A crane's outer arm hangs on a vertical shaft, and this nut holds it there from below. It also clamps the bearing stack above it, so it must never creep loose while people swing the arm 135° each way all day.

Datum is the underside of the arm's lower plate. The shaft comes through a 30 mm hole in it and carries an M24 × 1.5 thread from 2 to 25 mm below the face. The space below is open, and a fitter works there from a ladder with ordinary spanners.

In the worst case the arm and a jammed hoist pull down on the nut with 2.1 kN, besides the clamping force. The nut is in plain view above head height, indoors in damp air; no sharp lower edge, please. We need 100 a year.

The nut must bridge a 30 mm hole, and a standard M24 nut, 36 mm across flats, would leave a narrow seat. At 40 mm diameter with a 0.5 mm chamfer, the seat runs from 30 to 39 mm: 488 mm², or 2100 / 488 = 4.3 MPa from the hanging load, with plenty left for clamping.

It is 26 mm long, 1 mm more than the shaft's end, so the thread is covered. Two flats 36 mm apart and 14 mm long at the lower end take an open spanner from below. The lower rim has a 3 mm chamfer, because the flats are cut 2 mm deep: a 2 mm chamfer would run out to nothing at the middle of each flat and leave a square lower edge there, which you asked me to avoid. This one still has 1 mm left at that point. The other edges of both flats are broken by 0.5 mm with a file after milling.

Against creep, an M5 thread runs in from the side at half height for a set screw on the shaft. The screw marks the shaft's thread, which I accept. I turn and tap the nut from C45, mill the flats, then blacken and oil it against damp, as the black layer alone would soon rust.

The model, in CadQuery:

```python
"""Elbow nut."""

import cadquery as cq

CHAMFER = 0.5
SHAFT_THREAD = 24
NUT_D = 40
NUT_HIGH = 26
NUT_FLATS = 36
NUT_FLAT_LONG = 14

# the lower chamfer goes 1 deeper than the flats, so no square edge is left under them
nut = (
    cq.Workplane("XY")
    .workplane(offset=-NUT_HIGH)
    .circle(NUT_D / 2)
    .extrude(NUT_HIGH)
    .faces("<Z").edges().chamfer(3)
    .faces(">Z").edges().chamfer(CHAMFER)
    .faces(">Z").workplane()
    .hole(SHAFT_THREAD)
)

flats = (
    cq.Workplane("XY", origin=(0, 0, -NUT_HIGH))
    .pushPoints([(0, side * (NUT_FLATS / 2 + 5)) for side in (1, -1)])
    .box(NUT_D, 10, NUT_FLAT_LONG, centered=(True, True, False))
)
nut = nut.cut(flats)  # their other edges are filed by 0.5, which isn't drawn

bore = (
    cq.Workplane("YZ", origin=(NUT_D / 2 + 2, 0, -NUT_HIGH / 2))
    .circle(5 / 2)
    .extrude(-(10 + 2))
)
nut = nut.cut(bore)

result = nut
```
